Two cross pins hold the lift cylinders of a manipulator, and each pin needs a retainer on both ends. The pins are 20 mm across, with an M8 thread in each end.

One pin stands 0.5 mm proud of its welded lugs at each end, so there the retainer seats on the pin. The other ends 0.7 mm short of the rod-end balls that it carries. There the retainer has to bear on the ball's flat face, a ring from 20 to 24.4 mm across.

The cylinders' pull goes through the pins, not through the retainers, which see only the screw's clamping and light side forces. People pass close by, so nothing should catch on clothing. Make one design for all four places, 200 a year.

A round disc with one central screw suits both pins. It is turned from S235 bar and zinc-plated, since it carries only the screw's clamping.

At 30 mm across it reaches 5 mm beyond the pin all round. So it covers the whole flat face of the ball, which ends at 24.4 mm, and overlaps the lugs on the other pin.

It is 7 mm thick. The hole is 9 mm, with a 90° countersink 17.9 mm across for an M8 countersunk screw. The countersink is 4.5 mm deep and leaves 2.5 mm of straight hole beneath it. The screw's head ends flush, and the outer edge has a 1.5 mm chamfer, so there is nothing to catch on clothing.

The back is flat. On the short pin it bridges the 0.7 mm gap and clamps the balls, and on the long one it seats on the pin's end.

The model, in build123d:

```python
"""Small cap."""

from build123d import *

CLEAR = {4: 4.5, 5: 5.5, 6: 6.6, 8: 9, 10: 11, 12: 13.5, 16: 18}  # clearance holes
SMALL_CAP_D = 30
CAP_T = 7
SUNK_HEAD = 17.92  # ISO 10642 M8


def half_section(points):
    """Half the section of a round piece, as (r, z) corners. A third number breaks that corner: a chamfer, or if negative a radius."""
    with BuildSketch() as section:
        Polygon(*[p[:2] for p in points], align=None)
        for r, z, size in (p for p in points if len(p) > 2):
            corner = section.vertices().sort_by_distance((r, z, 0))[0]
            chamfer(corner, size) if size > 0 else fillet(corner, -size)
    return Plane.XZ * section.sketch


d = SMALL_CAP_D

with BuildPart() as cap:
    revolve(half_section([(CLEAR[8] / 2, 0), (d / 2, 0), (d / 2, CAP_T, 1.5), (SUNK_HEAD / 2, CAP_T),
                          (CLEAR[8] / 2, CAP_T - (SUNK_HEAD - CLEAR[8]) / 2)]), Axis.Z)

result = cap.part
```
